Three range sensors look backward from a robot, each hung below a crossbar. I need the piece between bar and sensor, 150 a year.

Take the sensor's axis as datum. The sensor is 44 wide, 30 high and 23 deep, has M3 threads 6 deep at 18 mm to either side, and its cable leaves from the middle of its back. The bar's flat face starts 44 mm above the axis and is 26 high, with M3 threads 54 mm above the axis, 17.5 to either side.

People and trolleys will bump the sensors. Behind each lies the robot's steel shell, 19 mm from the plane of the bar's face. Behind the two outer sensors it is flat only up to 11 mm inward of the sensor's axis; from there its corner curves away at a radius of 60. Two hexagon standoffs, 18 long with 8 mm M3 studs, hold the sensor from behind and should pass a hard knock to that shell before anything is bent for good.

The knock sets the thickness. The standoffs leave 1 mm to the shell, so the piece must bend by 1 mm at the sensor and spring back. Over the free 44 mm below the bar, a 4 mm plate reaches 3 × 69,000 × 1 × 2 / 44² = 214 MPa. 6061-T6 yields at about 276, so it stays elastic. It takes some 620 N to get there; anything harder goes into the shell.

Where the brief has them, the two outer sensors miss this. The outer standoff of each stands over the shell's curved corner, with some 7 mm to go instead of 1. A knock there can twist the plate by 6 mm over the 36 between the standoffs: 26,000 × 4 × (6 / 36) / 44 = 394 MPa in shear, where about 160 bends it for good. So the bar's designer is asked to move the threads for both outer sensors 33 mm toward the middle, from 198 to 165 mm off it. The shell is then flat up to 22 mm outward of each sensor's axis, and the outer standoff reaches 18 + 3.2 = 21.2 mm, so both standoffs have 1 mm to go. A knock on one side then twists the plate by 1 mm at most: 26,000 × 4 × (1 / 36) / 44 = 66 MPa, and it springs back. Before the bar is drilled, check that the sensors' view from there still covers the robot's width. The plate itself is the same for all three.

Four millimetres also suits the studs: 8 mm long, they keep 4 mm of thread in the sensor.

That makes it a flat plate, 48 × 82 mm, cut by laser with no bend. It covers the sensor's width with 2 mm to spare each side and overlaps the bar by 18 mm. Four 3.4 mm holes take the M3 screws and studs, and a 14 mm hole lets the sensor's cable out at the back.

The part in CadQuery (millimetres):

```python
"""Sensor bracket. It lies on its face toward the bar; y is the height above the floor, with the sensor's axis at y = 296."""

import cadquery as cq

CLEAR = {2.5: 2.9, 3: 3.4, 4: 4.5, 5: 5.5, 6: 6.6, 8: 9}
BRACKET_W = 48
BRACKET_Z = 276
BRACKET_H = 82
BRACKET_T = 4
BRACKET_SCREWS, RANGE_Z, RANGE_SCREWS = [(-17.5, 350), (17.5, 350)], 296, (-18, 18)

bracket = (
    cq.Workplane("XY", origin=(0, BRACKET_Z, 0))
    .box(BRACKET_W, BRACKET_H, BRACKET_T, centered=(True, False, False))
    .edges("|Z")
    .fillet(1)
    .faces(">Z")
    .workplane(origin=(0, 0, BRACKET_T))
    .pushPoints(BRACKET_SCREWS + [(x, RANGE_Z) for x in RANGE_SCREWS])
    .hole(CLEAR[3])
    .faces(">Z")
    .workplane(origin=(0, 0, BRACKET_T))
    .pushPoints([(0, RANGE_Z)])
    .hole(14)
)

result = bracket
```
